On each roof edge of a driverless vehicle, two small cameras look out to the side, one turned forward and one back. This housing aims and protects both.
- It sits on a flat painted roof slope that falls outward at 36 degrees. Datum: a point on that slope.
- Cable holes of 16 mm pass through the roof 22 mm either side of the datum and 12 mm up the slope.
- Each camera looks down the slope, turned 35 degrees to its side and raised 8 degrees from the surface.
- A camera's head is 22 mm across and 30 mm long, with a 7 mm tail and cable behind it.
- A camera must be replaceable from outside, and must not turn or creep in use.
- No cable may show. Rain, sun and washing.
- 400 a year.

Two bores that point 35 degrees apart from the middle, with cable ways turning down behind them, would need several sliding cores in a mould. At 400 a year the housing is printed in PA12 powder instead, which needs no tool, and then painted.

Each camera sits in a 38 mm round barrel with a 22.4 mm bore, 32 mm deep, so its head is covered and only the glass stands out. A 10 mm way behind it meets a 14 mm hole down through the base, over the roof's cable hole.

The barrel's wall is 7.8 mm thick, enough for a 6 mm threaded insert. A set screw there holds the camera still and lets it out again from outside.

The head has a gap of 0.2 mm all round, and if it sat on the bore's bare floor, a jet of washing water could get past it to the cable hole. So the bore is 2 mm deeper than the head is long, for a closed-cell foam washer of 22 mm outside, 7 mm inside and 3 mm thick, which the head squeezes to 2 mm. The floor therefore doesn't set the depth: the head is pressed in until its front edge is flush with the barrel's end, and held there while the set screw is tightened.

The base is 3.5 mm thick and spreads 144 mm along the roof, which gives the adhesive a broad area.

The part in CadQuery (millimetres):

```python
"""Camera blister."""

import cadquery as cq

BLISTER_OFF = 34
BLISTER_YAW = 35
BLISTER_RISE = 8
BLISTER_D = 38
BULLET_D = 22
ENDS = (-1, 1)

BULLETS = [
    cq.Location((-12, e * (BLISTER_OFF - 12), 12))
    * cq.Location((0, 0, 0), (0, 0, 1), e * BLISTER_YAW)
    * cq.Location((0, 0, 0), (0, 1, 0), 90 - BLISTER_RISE)
    for e in ENDS
]

# One camera's housing and its hollow, with the camera looking along z
housing = (
    cq.Workplane("XY")
    .circle(BLISTER_D / 2)
    .extrude(44)
    .union(cq.Workplane("XY").sphere(BLISTER_D / 2 - 0.5))
)
bullet_bore = (
    cq.Workplane("XY", origin=(0, 0, 12))  # 2 deeper than the head is long, for the foam washer behind it
    .circle((BULLET_D + 0.4) / 2)
    .extrude(33)
)
cable_bore = cq.Workplane("XY", origin=(0, 0, -6)).circle(5).extrude(20)
screw_bore = cq.Workplane("YZ", origin=(-BLISTER_D / 2 - 1, 0, 26)).circle(2.5).extrude(11)

outline = (
    cq.Sketch()
    .polygon([(-34, -46), (24, -76), (38, -40), (38, 40), (24, 76), (-34, 46), (-34, -46)])
    .vertices()
    .fillet(10)
)

blister = cq.Workplane("XY").placeSketch(outline).extrude(3.5)
for place in BULLETS:
    blister = blister.union(cq.Workplane(obj=housing.val().moved(place)))

# Flat underside
blister = blister.cut(cq.Workplane("XY", origin=(0, 0, -50)).box(200, 200, 50, centered=(True, True, False)))

for place in BULLETS:
    for tool in (bullet_bore, cable_bore, screw_bore):
        blister = blister.cut(cq.Workplane(obj=tool.val().moved(place)))

# Cable exits through the underside
blister = blister.cut(
    cq.Workplane("XY")
    .pushPoints([(-12, e * (BLISTER_OFF - 12)) for e in ENDS])
    .circle(7)
    .extrude(14)
)

result = blister
```
